A rover's camera mast folds about a bolt that lies behind it, in a fixed post. A plate on each side of the mast reaches back to that bolt.

Datum: the mast's centreline at the bolt's height.

1. The mast is 40 mm square. Each side wall has six 4.1 mm rivet holes, 10 mm before and behind the centreline, at -25, 0 and 25 mm in height. A 1 mm shim lies between wall and plate.
2. The M10 bolt is 44 mm behind the centreline.
3. Round the bolt, a 30 mm plastic flange bears on the plate's inner face, and 20 mm disc springs press on the outer face with 2.4 kN.
4. Nothing may stand forward of the mast's front face.
5. Each plate takes 440 N fore and aft, and 5 N m of friction.
6. Outdoors; eight a year.

Two jobs meet here: carrying the mast and being half of a friction joint. Both want a flat face, so the part is a plain 3 mm plate of 5052, laser-cut and deburred, and left bare where it rubs.

At the bolt 440 N gives 440 / (3 x 10) = 15 MPa. The line of force passes through the middle of the rivets, so each takes about 73 N. The friction adds up to 43 N at the corner ones.

The outline starts flush with the mast's front face and ends in a 33 mm radius round the bolt. It is 66 mm high and 97 mm long. The round end backs the whole 30 mm flange with 18 mm to spare, and has no corner to catch leads as the mast swings. The 10.2 mm pivot hole is drilled for a closer, squarer fit than a laser cut.

CAD program (build123d, mm):

```python
"""Hinge plate. The mast's y (back to the pivot) and z (up) are drawn as x and y, from the mast's middle at the pivot's height."""

from build123d import *

RIVET_HOLE = 4.1
TUBE = 40
MAST_Y = -305
POST_Y = -261
PLATE_T = 3
HINGE_R = 33
HINGE_RIVETS = [(y, z) for y in (-10, 10) for z in (-25, 0, 25)]  # from the mast's middle, at the pivot's height


def middle(span):
    return (span[0] + span[1]) / 2


def extent(span):
    return span[1] - span[0]


def rounds(d, places, z, plane=Plane.XY, mode=Mode.ADD):
    """Round bosses at places on a plane, over the span z along its normal."""
    with BuildSketch(plane.offset(z[0])) as outline:
        with Locations(*places):
            Circle(d / 2)
    extrude(outline.sketch, amount=extent(z), mode=mode)


def bores(d, places, z, plane=Plane.XY):
    rounds(d, places, z, plane, Mode.SUBTRACT)


SLEEVE_BORE = 10.2

pivot = (POST_Y - MAST_Y, 0)
with BuildPart() as plate:
    with BuildSketch() as outline:
        with Locations((middle((-TUBE / 2, pivot[0])), 0)):
            Rectangle(pivot[0] + TUBE / 2, 2 * HINGE_R)
        fillet(outline.vertices().group_by(Axis.X)[0], 3)
        with Locations(pivot):
            Circle(HINGE_R)
    extrude(amount=PLATE_T)
    bores(RIVET_HOLE, HINGE_RIVETS, (0, PLATE_T))
    bores(SLEEVE_BORE, [pivot], (0, PLATE_T))

result = plate.part
```
